- Task: spread the pull of a central screw onto a face mill and press it against its arbor.
- Datum: the cutter's clamping surface. It is a flat ring round a 32 mm bore, at the bottom of a 45 mm counterbore 25 mm deep.
- The arbor's 32 mm spigot ends 1 mm below the datum and must not be touched while a cutter is fitted.
- Screw: M16, head 24 mm across and 7 mm high, with a fillet of 0.5 mm radius under it. The head should not stand proud of the washer.
- Clamping force: 47 kN, applied afresh at every cutter change.
- Chips and coolant all round.
- Make 1,500 a year.

The washer has to bridge from a 24 mm head to a seat that starts at 32 mm, and stay flat under 47 kN. I turn it from 42CrMo4, harden it to 45 HRC against repeated tightening, and grind the face that bears on the cutter.

At 42 mm it enters the counterbore with 1.5 mm all round and overlaps the 32 mm bore by 5 mm each side. It is 11 mm thick. A recess 25 mm across and 7 mm deep takes the head flush and leaves a 4 mm ledge under it. The ledge is the thinnest place: 47 kN / (π × 25 × 4 mm) = 150 MPa in shear. The full-height rim outside it stiffens the washer against dishing.

The 16.5 mm hole clears the screw, and its chamfer clears the fillet under the head.

The model, in CadQuery:

```python
"""Clamp washer, with the arbor's side up: the face that bears on the cutter is at z = 11, and the recess for the
screw's head opens downward at z = 0."""

import cadquery as cq

EDGE = 0.5  # broken edges
WASHER_D, WASHER_T, WASHER_CHAMFER, WASHER_CBORE_D = 42, 11, 1, 25
HEAD_H = 7
WASHER_HOLE_D = 16.5

washer = (
    cq.Workplane("XY")
    .circle(WASHER_D / 2)
    .extrude(WASHER_T)
    .faces("<Z")
    .edges()
    .chamfer(WASHER_CHAMFER)
    .faces(">Z")
    .edges()
    .chamfer(EDGE)
    .faces("<Z")
    .workplane()
    .cboreHole(WASHER_HOLE_D, WASHER_CBORE_D, HEAD_H)
)

# the lower rim of the hole, at the bottom of the counterbore
washer = (
    washer.edges("%CIRCLE")
    .edges(cq.selectors.RadiusNthSelector(0))
    .edges("<Z")
    .chamfer(EDGE)
)

result = washer
```
